Each side of a robot's body is closed by a cover that comes off sideways for access to wheel and electronics. Origin: floor, under the axle's middle; x outward, y along the robot.

- Visible outline: flat side at x=230, ends at y=±345, corners of 55 mm radius, flush with the deck above. End panels begin at x=148.5.
- Height: from 57.5, over the casters' 50 mm wheels, to the deck's underside at 270.
- End walls, outer faces at x=149: 5 mm holes at y=±329, heights 100 and 245, facing outward.
- Deck: M5 screws from above at (207,±245).
- Below: M4 threads facing down, ends 59 high, at (205,±220).
- Floor sheet: 70 to 73 high, ends at y=±332.
- Drive wheel: outer face at x=205.
- 80 a year.

Pegs that enter sideways let the cover hang in place while it is screwed, so only four screws are needed: two from above and two from below. I fold it from one sheet of 1.5 mm 5052, about 0.8 kg, with both corners rolled.

The ends turn inward in 25 mm flanges with 4 mm holes for press-in pegs. Beside the floor sheet they are cut back to 11 mm, which leaves 2 mm of clearance.

A lip along the top, 34 mm deep, supports the deck's edge and takes press-in M5 nuts. The lower lip is only 16 mm deep, so that it stays 9 mm clear of the tyre. Where the lower screws sit, two tabs reach 20 mm further in, away from the wheel. Both lips stop at y = ±280, before the rolled corners begin at 290, as a fold can't follow a curve.

CAD program (build123d, mm):

```python
"""Side cover."""

from build123d import *

CLEAR = {3: 3.4, 4: 4.5, 5: 5.5, 6: 6.6, 8: 9, 10: 11, 12: 12.3, 16: 16.5}
CLINCH = {4: (5.4, 7.9, 2), 5: (6.4, 8.7, 2), 6: (8.7, 11, 4)}  # shank, body, height
RELIEF = 1.5  # slot beside a flange that ends inside its blank
BASE_W, BASE_L, CORNER_R = 460, 690, 55
SKIRT_Z, DECK_Z, DECK_T = 57.5, 274, 4
SHELL_TOP = DECK_Z - DECK_T
SHELL_H = SHELL_TOP - SKIRT_Z
SEAM_X = 149
COVER_T = 1.5
COVER_LIP_Y, COVER_TOP_LIP, COVER_LOW_LIP = 280, 34, 16  # lips
COVER_END, COVER_END_LOW, COVER_END_STEP = 25, 11, 24  # end flange, cut back beside the floor pan
COVER_PEG_Y = 329
COVER_PEG_Z = (100, 245)
COVER_SCREW_X = 205
COVER_SCREW_Y = 220
COVER_TAB = (20, 40)
DECK_SIDE_X = 207
DECK_SIDE_Y = 245
UP = (Align.CENTER, Align.CENTER, Align.MIN)


def grid(pitch, at=(0, 0)):
    """The four corners of a rectangle of holes."""
    return [(at[0] + i * pitch[0] / 2, at[1] + j * pitch[1] / 2) for i in (-1, 1) for j in (-1, 1)]


COVER_SCREWS = grid((2 * COVER_SCREW_X, 2 * COVER_SCREW_Y))


def folded(line, t, radii=None):
    """Section of a folded sheet. line is one face, with square corners; the metal lies to its left. Inside radii are t unless given."""
    points = [Vector(p) for p in line]
    ways = [(b - a).normalized() for a, b in zip(points, points[1:])]
    lefts = [Vector(-w.Y, w.X) * t for w in ways]
    other = [points[0] + lefts[0], *(p + a + b for p, a, b in zip(points[1:], lefts, lefts[1:])), points[-1] + lefts[-1]]
    with BuildSketch() as section:
        with BuildLine():
            Polyline(*points, *other[::-1], close=True)
        make_face()
        for k, r in enumerate(radii or [t] * (len(points) - 2), 1):
            inner, outer = (other[k], points[k]) if ways[k - 1].cross(ways[k]).Z > 0 else (points[k], other[k])
            fillet(section.vertices().sort_by_distance(inner)[0], r)
            fillet(section.vertices().sort_by_distance(outer)[0], r + t)
    return section.sketch


def discs(d, points):
    with BuildSketch() as sketch:
        with Locations(*points):
            Circle(d / 2)
    return sketch.sketch


COVER_HALF = [(BASE_W / 2, BASE_L / 2), (SEAM_X, BASE_L / 2), (SEAM_X, BASE_L / 2 - COVER_END)]
COVER_PLAN = [(x, -y) for x, y in COVER_HALF[::-1]] + COVER_HALF
COVER_RADII = [COVER_T, CORNER_R - COVER_T, CORNER_R - COVER_T, COVER_T]
COVER_LIPS = [(BASE_W / 2 - COVER_LOW_LIP, 0), (BASE_W / 2, 0), (BASE_W / 2, SHELL_H), (BASE_W / 2 - COVER_TOP_LIP, SHELL_H)]


def make_side_cover():
    """The cover on the +x side; z = 0 is the skirt's edge. With two screws out above and two below, it pulls off sideways, and its pegs come out of the end walls with it."""
    t, x = COVER_T, BASE_W / 2
    with BuildPart() as cover:
        extrude(folded(COVER_PLAN, t, COVER_RADII), amount=SHELL_H, dir=(0, 0, 1))
        with Locations((x, 0, 0), (x, 0, SHELL_H)):
            Box(4 * t, 2 * (COVER_LIP_Y + RELIEF), 2 * (2 * t + RELIEF), mode=Mode.SUBTRACT)
        extrude(Plane.XZ * folded(COVER_LIPS, t), amount=COVER_LIP_Y, both=True)
        with Locations((SEAM_X, 0, 0)):
            Box(4 * t, BASE_L - 2 * COVER_END_LOW, COVER_END_STEP, align=UP, mode=Mode.SUBTRACT)
        with BuildSketch():
            with Locations(*[(x - COVER_LOW_LIP, s * COVER_SCREW_Y) for s in (-1, 1)]):
                Rectangle(*COVER_TAB, align=(Align.MAX, Align.CENTER))
            with Locations(*COVER_SCREWS[2:]):
                Circle(CLEAR[5] / 2, mode=Mode.SUBTRACT)
        extrude(amount=t)
        pegs = [(s * COVER_PEG_Y, z - SKIRT_Z) for s in (-1, 1) for z in COVER_PEG_Z]
        extrude(Plane.YZ.offset(SEAM_X) * discs(4, pegs), amount=t, mode=Mode.SUBTRACT)
        extrude(Plane.XY.offset(SHELL_H) * discs(CLINCH[5][0], [(DECK_SIDE_X, s * DECK_SIDE_Y) for s in (-1, 1)]), amount=-t, mode=Mode.SUBTRACT)
    return cover.part


result = make_side_cover(*())
```
